Close the top of a hydraulic station's steel hood.

- The hood's side walls are 1,095.4 mm apart inside. Their top edges run level for 431 mm from near the back, then fall at 28 degrees, 190 mm in height, toward the front wall. The slope ends 3.7 mm short of that wall's inside face, and the level part 6 mm short of the back panel, which is screwed to 30 mm returns, bent inward from the side walls.
- The lid is fixed to both side walls for good and should finish flush with their edges.
- The hood is lifted off by hand with the lid on it, so keep the lid under 20 kg.
- It must not sag visibly across the width.
- Indoors. It keeps out dust and dropped tools; it need not be watertight, and magnetic material is allowed.
- Five a year, painted after welding.

One sheet, folded at the ridge, covers both the level part and the slope. A seam at the ridge would only add welding. The fold also runs across the whole width, so it acts as a rib in the middle of the lid, but it does little for the front and back edges.

I use 2.28 mm mild steel, laser-cut, which welds readily to the steel walls. The lid weighs 1.095 × 0.855 × 2.28 × 7.85 = 17 kg. It is 1,095.0 mm wide, so 0.2 mm is left at each side: enough to drop it in, and close enough to weld.

The level part is 431 mm long, like the side walls' edges, and the slope 409 mm, 4 mm longer than theirs. The inside bend radius is 3 mm. It is folded with the top face down. The cut edges are broken by 0.3 mm on the flat blank, by hand, as the sheet is too big for a tumbler.

A lid that simply ended with the side walls' edges would miss two needs. Dust and small tools could fall through the slots it left, 3.7 mm wide at the front wall and 6 mm at the back panel. Its front and back edges, over 400 mm from the ridge, would also sag some 2 to 6 mm under their own weight, depending on how stiffly the side walls hold their ends.

So the slope runs on to 0.2 mm from the front wall and is welded to it too, which holds the front edge straight. Its two front corners are cut off by 3.5 mm to clear the bends in the hood, and the weld fills what is left open there. The back edge has a 20 mm flange folded down, which cuts the sag there to under 1 mm. After painting, the 3.7 mm left between the flange and the hood's returns is filled with sealant at both ends, and a soft foam strip, 10 mm thick and 10 mm wide, is stuck to the flange between the returns, for the back panel to press on.

The model, in build123d:

```python
"""Lid. The origin is the ridge of its top face."""

import math
from build123d import *

SHEET_BREAK = 0.3
STATION_W = 1100
STATION_D = 800
SHEET = 2.28
BEND_R = 3
HOOD_FRONT = 968
HOOD_H = 1158
HOOD_LEDGE = 6
HOOD_SLOPE = 28
HOOD_RUN = (HOOD_H - HOOD_FRONT) / math.tan(math.radians(HOOD_SLOPE))


def cut_edges(sheet):
    """The square edges along both faces of a sheet piece."""
    normals = {}
    for face in sheet.faces():
        for edge in face.edges():
            normals.setdefault(edge, []).append(face.normal_at(edge @ 0.5))
    return [edge for edge, (one, other) in normals.items() if edge.length > 2 * SHEET and abs(one.dot(other)) < 0.5]


LID_REACH = 4  # the slope runs on past the side walls' own, to be welded to the front wall
LID_CORNER = 3.5  # off the two front corners, to clear the bends in the hood
LID_FLANGE = 20  # stiffens the back edge, and carries the foam strip that the back panel presses on
LID_W, LID_FLAT, LID_SLOPE = STATION_W - 2 * SHEET - 0.4, STATION_D - 2 * HOOD_LEDGE - HOOD_RUN, (HOOD_H - HOOD_FRONT) / math.sin(math.radians(HOOD_SLOPE)) + LID_REACH

down, under = Vector(-1, 0).rotate(Axis.Z, HOOD_SLOPE), Vector(0, -SHEET).rotate(Axis.Z, HOOD_SLOPE)
knee = (SHEET * math.tan(math.radians(HOOD_SLOPE / 2)), -SHEET)
heel = (LID_FLAT - SHEET, -SHEET)  # inside the flange's fold
with BuildPart() as lid:
    with BuildSketch(Plane.YZ) as section:
        Polygon((LID_FLAT, -LID_FLANGE), (LID_FLAT, 0), (0, 0), down * LID_SLOPE, down * LID_SLOPE + under, knee, heel, (LID_FLAT - SHEET, -LID_FLANGE), align=None)
        fillet(section.vertices().sort_by_distance((0, 0))[0], BEND_R + SHEET)
        fillet(section.vertices().sort_by_distance(knee)[0], BEND_R)
        fillet(section.vertices().sort_by_distance((LID_FLAT, 0))[0], BEND_R + SHEET)
        fillet(section.vertices().sort_by_distance(heel)[0], BEND_R)
    extrude(amount=LID_W / 2, both=True)
    chamfer(lid.faces().sort_by(Axis.Y)[0].edges().sort_by(SortBy.LENGTH)[:2], LID_CORNER)
    chamfer(cut_edges(lid), SHEET_BREAK)

result = lid.part
```
